Lettuce heads of up to 1 kg are set down on this part, stem first, and slide along it while grippers close on them. From the machine's axis, the heads' middles travel at 322 to 350 mm radius through the quarter turn from -90° to 0°, the cups pass as little as 10 mm above the part's top, and an emergency stop stands beyond 450 mm. Six legs with No. 10 flat-head screws support it at radii of 278 and 387 mm, at -45° and 24 mm inside each end of the quarter; a camera films the stems from below, people lean on it with 100 N, it is rinsed with water, and one is built a year.

The camera below calls for a clear sheet, and people leaning on it call for one that does not shatter, so it is 6 mm polycarbonate. Its outline is flat and only one is made, so it is routed from sheet.

The shape is a quarter ring from 246 to 406 mm radius. That puts the heads' path near the middle of a 160 mm wide track, and leaves the stop well clear. The four corners have a 22 mm radius, as hands and leaves pass them.

Stems must slide across without catching, so the six 5.2 mm holes are countersunk at 82° to 10.4 mm and the screw heads lie flush.

CAD program (build123d, mm):

```python
"""Platform."""

import math
from collections import namedtuple
from build123d import *

Thread = namedtuple("Thread", "name d pitch drill clear")
NO10 = Thread("10-32 UNF", 4.83, 0.794, 4.05, 5.2)
FLAT_HEAD_D, FLAT_HEAD_ANGLE = 10.4, 82
PLATFORM_R = 406
PLATFORM_IN_R = 246
PLATFORM_CORNER = 22
PLATFORM_T = 6
LEG_RADII = (278, 387)
LEG_EDGE = 24
CUT = Mode.SUBTRACT


def polar(radius, angle):
    return radius * math.cos(math.radians(angle)), radius * math.sin(math.radians(angle))


LEGS = [polar(r, a) for r in LEG_RADII for edge in [math.degrees(math.asin(LEG_EDGE / r))] for a in (edge - 90, -45, -edge)]

with BuildPart() as platform:
    with BuildSketch() as outline:
        Circle(PLATFORM_R)
        Circle(PLATFORM_IN_R, mode=CUT)
        Rectangle(2 * PLATFORM_R, 2 * PLATFORM_R, align=(Align.MIN, Align.MAX), mode=Mode.INTERSECT)
        fillet(outline.vertices(), PLATFORM_CORNER)
    extrude(amount=-PLATFORM_T)
    with Locations(*LEGS):
        CounterSinkHole(NO10.clear / 2, FLAT_HEAD_D / 2, counter_sink_angle=FLAT_HEAD_ANGLE)

result = platform.part
```
